- Passes 100 A from two cams on a swinging toggle to the lower terminal of a fuse cutout.
- Datum: an M8 bolt, at the terminal face on which this part is clamped.
- The toggle's pivot is 38.5 mm above the datum. Closed, the cams bottom out 26 mm above it and 5.5 mm forward; they reach 19.5 mm either side of centre.
- A round boss in the middle of the toggle, 22 mm across, swings down into this part's room when the toggle opens.
- Side walls are 40 mm apart. A front wall stands about 38 mm forward.
- A separate steel spring lies inside and supplies about 38 N a cam. This part must follow it by 1.7 mm.
- Outdoors, greased.
- 50,000 a year.

The steel spring gives the force, so this part needs conductivity and enough give to follow. I fold 1.5 mm copper into a C: a base under the bolt, a wide bend at the front, and two fingers running back over the base to the cams. The long way round makes the fingers supple, and 8.5 mm bend radii spare the copper.

It is 38 mm wide, 1 mm clear of each side wall. Two fingers let each cam find its own contact. They are 9.5 mm wide, so 28.5 mm² carry 100 A at 3.5 A/mm².

The boss needs a 24 mm gap at the tips, which narrows the fingers there to 7 mm. The density rises to 4.8 A/mm² for a short length, and the temperature-rise test must confirm it. The part is blanked, pierced and folded in one die, and its fingers are greased.

The model, in FreeCAD:

```python
"""Lower contact. The bolt's axis is Z and +X is forward; Z = 0 lies 4 mm below the datum face."""

import FreeCAD as App
import Part
from FreeCAD import Vector
from math import cos, radians

M8_HOLE = 9
SADDLE_W = 30
PAD_T = 2
PIVOT_Z = 42.5
FINGER_T = 1.5
FINGER_SPAN = 38
FINGER_GAP = 19
FINGER_ROOT = 33
FINGER_R = 8.5
TOGGLE_ANGLE = 57
CAM_R, CAM_LIFT = 9, 6.5
CUP_BOSS = 22


def both_sides(half):
    return [(-p[0], *p[1:]) for p in reversed(half)] + half


def strip_face(r):
    """One face of the bent strip in section, with radius r at both bends, from the fingers' tips to the back of the base."""
    x, high, low = FINGER_ROOT - FINGER_R, top - FINGER_R, base + FINGER_R
    d = r * cos(radians(45))
    tip, a, a_mid, b, c, c_mid, e, end = [Vector(px, -FINGER_SPAN / 2, pz) for px, pz in [
        (-1, high + r), (x, high + r), (x + d, high + d), (x + r, high),
        (x + r, low), (x + d, low - d), (x, low - r), (-SADDLE_W / 2, low - r)]]
    edges = [
        Part.LineSegment(tip, a).toShape(),
        Part.Arc(a, a_mid, b).toShape(),
        Part.LineSegment(b, c).toShape(),
        Part.Arc(c, c_mid, e).toShape(),
        Part.LineSegment(e, end).toShape(),
    ]
    return edges, tip, end


# Two fingers bear on the toggle's cams and urge it open; once it is open, the cams clear them
base, top = 2 * PAD_T + FINGER_T, PIVOT_Z - CAM_R - CAM_LIFT * cos(radians(TOGGLE_ANGLE)) - FINGER_T
inner, inner_tip, inner_end = strip_face(FINGER_R)
outer, outer_tip, outer_end = strip_face(FINGER_R + FINGER_T)
saddle_end = Part.LineSegment(inner_end, outer_end).toShape()
finger_end = Part.LineSegment(outer_tip, inner_tip).toShape()
section = Part.Face(Part.Wire(inner + [saddle_end] + outer[::-1] + [finger_end]))
part = section.extrude(Vector(0, FINGER_SPAN, 0))

gap = Part.makeBox(SADDLE_W, FINGER_GAP, PIVOT_Z, Vector(13, -FINGER_GAP / 2, 0))
gap = gap.makeFillet(3, [e for e in gap.Edges if e.BoundBox.ZLength > PIVOT_Z / 2])
part = part.cut(gap)

# the toggle's round boss swings between the fingers' tips
points = [Vector(x, y, 2 * base) for x, y in both_sides(
    [(11, -CUP_BOSS / 2 - 1), (18, -FINGER_GAP / 2), (18, FINGER_GAP / 2), (11, CUP_BOSS / 2 + 1)])]
cup_room = Part.Face(Part.makePolygon(points + points[:1])).extrude(Vector(0, 0, PIVOT_Z))
part = part.cut(cup_room)

part = part.cut(Part.makeCylinder(M8_HOLE / 2, PIVOT_Z))

result = part.removeSplitter()
Part.show(result)
```
